The upper end of a litter conveyor hangs between two short uprights, one on each side rail of the boat. Please design the upright.

It stands on the rail's top face (height 0), held by one M8 screw that comes up through the rail on the post's axis. At 195 mm an M8 bolt crosses it from the conveyor's side wall, carrying up to 400 N up or down. On the port side the gearmotor's torque arm lies flat on the outboard face, with an M6 screw at 158 mm. At the motor's 20 N m peak that screw sees 200 N, of which 94 N acts fore and aft. Nothing rests on top.

Wet, salty air. 40 needed yearly; the same part must fit port and starboard.

Only the port post carries the torque arm, yet both must be one part. Slotted 30 × 30 mm 6063 profile settles that: the arm's M6 screw takes a nut that slides down the outboard slot from the open top, and to starboard the slot stays empty.

I saw the bar to 220 mm, which leaves 25 mm above the conveyor bolt. That bolt gets an 8.5 mm cross hole at 195 mm. The foot is tapped M8, 22 mm deep in the core. The top is left plain, as nothing fastens there.

Taking no help from the conveyor bolt, the arm's fore-and-aft 94 N at 158 mm puts 15 N m on the foot. Over half the bar's width, 15 mm, the single screw sees 1 kN, which an M8 carries. Anodising guards it from the salt.

CAD program (CadQuery, mm):

```python
"""Conveyor post."""

import math
import cadquery as cq

CLEAR = {3: 3.4, 4: 4.5, 5: 5.5, 6: 6.6, 8: 8.5}


def sin(a):
    return math.sin(math.radians(a))


def cos(a):
    return math.cos(math.radians(a))


DECK_Z = 320
BAR = 30
SLOT = 8.2
SLOT_LIP = 12.8
SLOT_FLOOR = 6
CORE = 6.8
END_THREAD = 22
RAIL_Z = DECK_Z - 43
POST_Z = RAIL_Z + BAR / 2
STUB_Y, STUB_L = 160, 220  # the conveyor's short posts
FOOT_Y, FOOT_SHAFT_Z, SLOPE = 990, DECK_Z - 194, 22
BELT_R = 44
TIE = 20
WEAR_T = 10
TIE_N = BELT_R - WEAR_T - TIE / 2
TIE_ALONG = (FOOT_Y + TIE_N * sin(SLOPE) - STUB_Y) / cos(SLOPE)
TIE_Z = FOOT_SHAFT_Z + TIE_ALONG * sin(SLOPE) + TIE_N * cos(SLOPE)
SLOT_SIDE = [(SLOT / 2, BAR / 2), (SLOT / 2, SLOT_LIP), (8.25, SLOT_LIP), (8.25, 10), (4.3, SLOT_FLOOR)]
PROFILE_SIDE = [(BAR / 2, BAR / 2 - 1.5), (BAR / 2 - 1.5, BAR / 2), *SLOT_SIDE, *[(-x, y) for x, y in SLOT_SIDE[::-1]]]
PROFILE = [(round(x * cos(a) - y * sin(a), 2), round(x * sin(a) + y * cos(a), 2)) for a in range(0, 360, 90) for x, y in PROFILE_SIDE]

bar = cq.Workplane("XY").polyline(PROFILE).close().circle(CORE / 2).extrude(STUB_L)
thread = cq.Workplane("XY").circle(4).extrude(END_THREAD)
tie_hole = (
    cq.Workplane("YZ", origin=(0, 0, TIE_Z - POST_Z))
    .circle(CLEAR[8] / 2)
    .extrude(BAR, both=True)
)

result = bar.cut(thread).cut(tie_hole)
```
